Lower half of a toy quadcopter's plug-in battery case; a welded cover closes it at z = 12.35. Datum: craft's middle on the floor, x rearward, mm.

- Bay, entered from behind: floor z = 2.5, sides y = ±10.2, front stop x = −16.7, mouth x = 6.6. Behind the mouth, room to x = 21, |y| = 13.
- Blocks fill the mouth's lower corners, 1.3 along floor and wall; only an upright pack may pass.
- Catch: tooth 6 wide, 0.7 high, x = −15.2 to −13.6, steep face forward.
- Contents: cell 25 x 17 x 8 with 0.6 to swell upward; 1.5 pads at its ends; ahead of them an upright circuit board, 17.4 x 7.7 x 0.8, its front at x = −13.6; on that a socket 5.6 wide, 4 high, centred at z = 10.25, facing forward.
- Plugging forces must not reach the cell's tabs.
- Pulled out by children's fingers; 1 m falls.
- 200,000 a year.

A child handles this case, so the soft cell needs a tough shell. I mould it in ABS with 1.05 mm walls, 20.0 mm wide for 0.2 mm of play on each side of the bay.

Both lower edges are bevelled by 1.4 mm to pass the corner blocks; upside down, the pack meets them. The front edge has a 0.6 mm lead-in. Behind the bay's mouth the case widens to a tapering head with three small ridges underneath for the fingers.

The catch's tooth springs up into a square notch 0.8 mm deep. It would nearly cut through the floor, so I put a roof over it inside, and the circuit board stands on that.

Ribs in front of and behind the circuit board, bonded to it with epoxy, take the push and pull of the pins. They stand 0.1 to 0.2 mm clear of the board so that it drops in, and the taped cell's tabs, with only 1.5 mm free between cell and board, can't give that much, so with bare ribs they would take the force first. Once the board is in, a drop of quick two-part epoxy is therefore run into the gap at each of the four ribs, and kept below the rim. It sets at room temperature, since the cell can't bear an oven, and before the cover is welded on. A cross wall behind the rear pad keeps the cell's corners off the tapering sides. The cell lies on thin tape with its top at z = 11.6, which leaves 0.75 mm to swell into.

The part in build123d (millimetres):

```python
"""Battery tray."""

import math
from functools import cache
from build123d import *

WALL = 1.0
CASE_WALL = 1.05
LID_WALL = 0.95
DRAFT = 0.6
LEAN = math.tan(math.radians(DRAFT))
SEAT_PLAY, INSIDE_ROUND = 0.1, 0.3
BAY_FRONT = -17.7
BAY_BACK = 6.6
BELLY_Z = 1.5
KEY = 1.4
LATCH_X = -15.2
LATCH_W = 6
TOOTH_H, TOOTH_LAND, TOOTH_RAMP, LATCH_PLAY = 0.7, 0.3, 1.3, 0.15
PACK_Z, PACK_TOP, PACK_HALF, PACK_FRONT = BELLY_Z + WALL, 13.3, 10.0, BAY_FRONT + WALL + SEAT_PLAY
HEAD_X, HEAD_SIDE = BAY_BACK + 0.3, ((9.6, 11.7), (14.2, 10.1), (18.9, 8.4))
PACK_FLOOR, PACK_RIM, NOSE_LEAD_IN = PACK_Z + CASE_WALL, PACK_TOP - LID_WALL, 0.6
GRIP_XS, GRIP_W, GRIP_H = (11, 13, 15), 9, 0.3
SLOT_RIB_REACH = 1.3
STOP_RIB_Y = 7.0
STOP_RIB_H = 6.5
GUARD_X = -13.6
GUARD_T = 0.8
GUARD_Z = PACK_FLOOR + TOOTH_H + SEAT_PLAY  # it stands on the roof of the latch's notch
PAD_T = 1.5
CELL_L = 25
CELL_X = GUARD_X + GUARD_T + PAD_T
PLUG_W = 5.6
PLUG_H = 4


def both_sides(half):
    """A closed outline from its corners on the +y side."""
    return [*half, *[(x, -y) for x, y in reversed(half)]]


def outline(corners, plane):
    """A polygon, drawn anticlockwise."""
    if sum(a[0] * b[1] - b[0] * a[1] for a, b in zip(corners, [*corners[1:], corners[0]])) < 0:
        corners = corners[::-1]
    with BuildSketch(plane) as sketch:
        with BuildLine():
            Polyline(*corners, close=True)
        make_face()
    return sketch.sketch


def level(z):
    return Plane.XY.offset(z)


def span(x0, x1, y0, y1, z):
    """A level rectangle."""
    with BuildSketch(level(z)) as sketch:
        with Locations(((x0 + x1) / 2, (y0 + y1) / 2)):
            Rectangle(abs(x1 - x0), abs(y1 - y0))
    return sketch.sketch


def bevel_along_x(x0, x1, y, z, size):
    """The two wedges that bevel the lower edges at +y and -y."""
    corners = [(y - size - 1, z - 1), (y + 1, z - 1), (y + 1, z + size + 1)]
    with BuildPart() as wedges:
        for side in (1, -1):
            extrude(outline([(side * u, v) for u, v in corners], Plane.YZ.offset(x0)), x1 - x0, (1, 0, 0))
    return wedges.part


def bevel_along_y(x, z, run, rise, half):
    """The wedge that bevels the edge at x and z, by run along x and by rise along z."""
    with BuildPart() as wedge:
        extrude(outline([(x + 1.2 * run, z - 0.2 * rise), (x - 0.2 * run, z + 1.2 * rise), (x - 0.2 * run, z - 0.2 * rise)], Plane.XZ), half, both=True)
    return wedge.part


def pack_plan(z, inset=0.0):
    """The case's outline: a plain box with a wider, tapering head."""
    (x0, y0), (x1, y1), (x2, y2) = HEAD_SIDE
    flank = [(x0 - 0.2 * inset, y0 - inset), (x1, y1 - 1.07 * inset), (x2 - inset, y2 - 0.74 * inset)]
    box = [(HEAD_X + inset, y0 - inset), (HEAD_X + inset, PACK_HALF - inset), (PACK_FRONT + inset, PACK_HALF - inset)]
    with BuildSketch(level(z)) as sketch:
        with BuildLine():
            for side in (1, -1):
                ThreePointArc(*[(x, side * y) for x, y in flank])
            Polyline(*both_sides([flank[0], *box]))
            Line(flank[-1], (flank[-1][0], -flank[-1][1]))
        make_face()
    return sketch.sketch


@cache
def tray_room():
    tuck = (PACK_RIM - PACK_Z) * LEAN
    with BuildPart() as room:
        loft([pack_plan(PACK_FLOOR, CASE_WALL + tuck), pack_plan(PACK_RIM, CASE_WALL)], ruled=True)
        fillet(room.edges().group_by(Axis.Z)[0], INSIDE_ROUND)
        add(bevel_along_x(PACK_FRONT, HEAD_X + CASE_WALL, PACK_HALF, PACK_Z, KEY + CASE_WALL * math.sqrt(2)), mode=Mode.SUBTRACT)
    return room.part


def socket_notch():
    half = PLUG_W / 2 + SEAT_PLAY
    with BuildPart() as notch:
        extrude(span(PACK_FRONT - 1, PACK_FRONT + CASE_WALL + 1, -half, half, PACK_RIM), -PLUG_H - 2 * SEAT_PLAY, taper=DRAFT)
    return notch.part


@cache
def make_battery_tray():
    tuck, notch = (PACK_RIM - PACK_Z) * LEAN, LATCH_W / 2 + 0.4
    rib_x, wall_x = GUARD_X + GUARD_T + SEAT_PLAY, CELL_X + CELL_L + PAD_T
    with BuildPart() as tray:
        loft([pack_plan(PACK_Z, tuck), pack_plan(PACK_RIM)], ruled=True)
        add(bevel_along_y(PACK_FRONT, PACK_Z, NOSE_LEAD_IN, NOSE_LEAD_IN, PACK_HALF), mode=Mode.SUBTRACT)
        add([tray_room(), socket_notch()], mode=Mode.SUBTRACT)
        # the square notch for the latch's tooth, under a roof
        extrude(span(PACK_FRONT + CASE_WALL / 2, GUARD_X + GUARD_T - SEAT_PLAY / 2, -notch - CASE_WALL, notch + CASE_WALL, PACK_FLOOR), GUARD_Z - PACK_FLOOR)
        extrude(span(LATCH_X - LATCH_PLAY, LATCH_X + TOOTH_LAND + TOOTH_RAMP + LATCH_PLAY, -notch, notch, PACK_Z), TOOTH_H + SEAT_PLAY, mode=Mode.SUBTRACT)
        # ribs on both faces of the circuit board, once glued to it, take the push and the pull of the pins off the cell's tabs
        for side in (1, -1):
            extrude(span(PACK_FRONT + CASE_WALL / 2, GUARD_X - SEAT_PLAY, side * (STOP_RIB_Y - CASE_WALL / 2 - tuck), side * (STOP_RIB_Y + CASE_WALL / 2 + tuck), PACK_FLOOR), STOP_RIB_H, taper=DRAFT)
            extrude(span(rib_x, rib_x + CASE_WALL + tuck, side * (PACK_HALF - CASE_WALL - SLOT_RIB_REACH), side * (PACK_HALF - CASE_WALL / 2), PACK_FLOOR), PACK_RIM - PACK_FLOOR, taper=DRAFT)
        add(bevel_along_x(PACK_FRONT - 1, HEAD_X - SEAT_PLAY, PACK_HALF, PACK_Z, KEY), mode=Mode.SUBTRACT)
        # a cross wall behind the rear pad keeps the cell's corners off the head's tapering sides
        reach = HEAD_SIDE[1][1] - CASE_WALL - 0.15
        extrude(span(wall_x, wall_x + CASE_WALL + tuck, -reach, reach, PACK_FLOOR), STOP_RIB_H, taper=DRAFT)
        for x in GRIP_XS:
            extrude(span(x - CASE_WALL / 2, x + CASE_WALL / 2, -GRIP_W / 2, GRIP_W / 2, PACK_Z), -GRIP_H, taper=20)
    return tray.part


result = make_battery_tray()
```
